- Holds a 0.9 kg laser seam sensor beside a robot's welding torch, so it turns with the torch.
- Torch mount and sensor have flat faces in one plane, parallel to the torch's axis.
- Datum: the first M6 thread in the mount. The second is 24 mm farther toward the tip.
- Two M6 threads in the sensor, 157 mm toward the tip: one 48 mm outward from the datum, one 12 mm inward.
- The sensor's middle is 199 mm from the datum toward the tip. Fast spins load it with about 60 N, in any direction.
- With the wrist fully bent, the forearm passes close to the datum end: keep the part short there.
- All weight here loads the wrist. Spatter, heat. 60 a year.

Weight at the torch costs wrist torque, so this is aluminium: 8 mm 6061-T6, laser-cut and black anodised. The two faces share a plane, so the plate stays flat.

At the mount it ends 14 mm behind the first hole and 13 mm outside it, to keep the heel short. From there a neck 33 mm wide leads to a 90 mm wide head across the sensor's two holes.

The heel's outer corner is rounded to 10 mm, the other corners to 4. With the wrist fully bent, a 4 mm corner would pass the forearm with only about 0.2 mm to spare, and the plate can shift 0.3 mm in its screw holes. The 10 mm corner leaves over 1.5 mm.

The worst load is 60 N square to the plate. At the second mount hole about 22.6 mm of width remains, and the sensor's middle is 175 mm away: 60 × 175 / (22.6 × 8² / 6) = 44 MPa. That is well below the alloy's strength, and 8 mm keeps the sensor steady. Holes are 6.6 mm for M6.

CAD program (build123d, mm):

```python
"""Sensor plate, its y and z drawn from the middle of the robot's tool flange: z runs toward the tip, -y outward.

The datum thread is at y = -82, z = 48. The face on x = 0 lies against mount and sensor, 28 mm beside the flange's middle.
"""

from functools import cache
from build123d import *

bracket_t = 8
CLEAR = {3: 3.4, 4: 4.5, 5: 5.5, 6: 6.6, 8: 9, 10: 11, 12: 13.5, 16: 17.5, 20: 22}
ADD = Mode.ADD
CUT = Mode.SUBTRACT
XY = Plane.XY
YZ = Plane.YZ


def prism(points, z0, z1, plane=XY, mode=ADD, r=0):
    """An outline, extruded; r rounds all its corners, a third number in a point that corner."""
    with BuildSketch(plane.offset(z0)) as s:
        Polygon(*[p[:2] for p in points], align=None)
        for p in points:
            if len(p) > 2 or r:
                fillet(s.vertices().sort_by_distance((*p[:2], 0))[0], p[2] if len(p) > 2 else r)
    extrude(s.sketch, z1 - z0, dir=plane.z_dir, mode=mode)


def rods(points, d, z0, z1, plane=XY, mode=ADD):
    with Locations(*[plane.location * Pos(*p, (z0 + z1) / 2) for p in points]):
        Cylinder(d / 2, z1 - z0, mode=mode)


def drill(points, d, depth, plane=XY):
    rods(points, d, -depth, 0, plane, CUT)


sensor_lug_holes, sensor_holes = [(-82, 48), (-82, 72)], [(-130, 205), (-70, 205)]


@cache
def make_sensor_plate():
    with BuildPart() as p:
        prism([(-68, 34), (-95, 34, 10), (-98, 86), (-125, 120), (-125, 170), (-145, 190), (-145, 220), (-55, 220), (-55, 190), (-92, 160), (-92, 122), (-68, 92)], 0, bracket_t, YZ, r=4)  # the heel is short, and rounder at its outer corner, because the forearm passes close to it when the wrist is fully bent
        drill(sensor_lug_holes + sensor_holes, CLEAR[6], bracket_t, YZ.offset(bracket_t))
    return p.part


result = make_sensor_plate()
```
